If a robot's elbow runs away past its travel, something cheap to renew has to take the blow: 230 J, once. Design that piece. It stands on a flat of a steel pin, over an M6 thread on the flat's centre. At the other end a lug, 34 mm wide, swings in on a radius of 110 mm: it is tipped about 5° to the piece at the first touch, and square to it halfway through the stroke.

Taking the flat as datum, the lug first touches at 30 mm, through a rubber wall 3 mm thick that lies on the piece's free end. The rubber boot round it leaves 28 mm across. The pin sits in an aluminium casting, so the force should never pass 22 kN. Light touches at the end of normal travel are left to the rubber and must not mark the piece. Each robot has two, one for each direction, which makes 4,000 a year.

A thin tube that folds up on itself gives a long stroke at a nearly steady force, where a solid block would give a short, hard hit. 230 J over about 17 mm of folding needs a mean force of 13.5 kN.

I choose 6063-T6, which is soft enough to fold, and a cup 24 mm across, 27 mm long, with a 1.25 mm wall. The first fold starts when the wall yields: π × 22.75 × 1.25 × 215 MPa is about 19 kN, under the 22 kN limit. The mean force after that is an estimate, so the cup wants a crush test before release.

It is turned from bar and bored 21.5 mm, leaving a 3 mm floor with a 6.6 mm hole for its screw. The mouth has a 0.5 mm chamfer inside and another outside, which thin the edge to 0.25 mm so that folding begins there.

The model, in CadQuery:

```python
"""J3 crush cup."""

import cadquery as cq

J3_STOP = {"cup": 24, "wall": 1.25, "long": 27}
CRUSH_FLOOR = 3
CLEARANCE = {3: 3.4, 4: 4.5, 5: 5.5, 6: 6.6, 8: 9, 10: 11, 12: 13.5, 16: 18}
LEAD_IN = 0.5


def crush_cup(cup, wall, long):
    """The chamfered mouth starts the first fold."""
    return (
        cq.Workplane("XY")
        .circle(cup / 2)
        .extrude(long)
        .faces("|Z")
        .edges()
        .chamfer(LEAD_IN)
        .faces(">Z")
        .workplane()
        .hole(cup - 2 * wall, long - CRUSH_FLOOR)
        .faces(">Z")
        .edges(cq.selectors.RadiusNthSelector(0))
        .chamfer(LEAD_IN)
        .faces("<Z")
        .workplane()
        .hole(CLEARANCE[6])
    )


result = crush_cup(**J3_STOP)
```
